Please design the cover for a robot's electronics box. Technicians take it off on site, often standing on a ladder, and it has to seal again afterwards.

- The box's wall is 180 x 140 mm outside, with 8 mm corners.
- Four posts inside it carry the cover. They have M5 threads, stand at 152 x 112 mm spacing about the centre and rise 3.4 mm above the wall.
- A foam gasket, 5 mm thick when free, fills that gap. It may reach 2 mm beyond the wall on every side and needs cover over all of it.
- Each screw goes in with a bonded seal, 9 mm outside.
- The box has to be dust-tight and stand water jets.
- The quantity is 600 a year.

The posts stop the cover at a set height, so it needs no rim or folds to control the gasket. A flat laser-cut plate does the job.

It measures 184 x 144 mm, 2 mm beyond the wall all round, so the whole gasket is backed. The corners have a 10 mm radius, concentric with the wall's 8 mm. Tumbling takes the sharp edges off, and paint protects the mild steel.

The gasket pushes back along the rim, between screws that are up to 152 mm apart. I take 3 mm so that the plate does not bow away there.

The four 5.5 mm holes lie inside the gasket's line, so water could pass along the screws. Flat steel around each hole gives the bonded seal its seat.

The model, in FreeCAD:

```python
"""Box lid."""

import FreeCAD as App
import Part
from FreeCAD import Vector


def corners(dx, dy, x=0, y=0):
    return tuple((x + i * dx / 2, y + j * dy / 2) for i, j in ((1, 1), (-1, 1), (-1, -1), (1, -1)))


CLEAR = {3: 3.4, 4: 4.5, 5: 5.5, 6: 6.6, 8: 9, 10: 11, 12: 13.5, 16: 17.5, 24: 26}

BOX_L = 180
BOX_W = 140
LID_POSTS = corners(152, 112)

t = 3
dx, dy, r = BOX_L + 4, BOX_W + 4, 10

plate = Part.makeBox(dx, dy, t, Vector(-dx / 2, -dy / 2, 0))
plate = plate.makeFillet(r, [e for e in plate.Edges if abs(e.BoundBox.ZLength - t) < 0.01])
holes = [Part.makeCylinder(CLEAR[5] / 2, t + 2, Vector(x, y, -1)) for x, y in LID_POSTS]

result = plate.cut(holes)
Part.show(result)
```
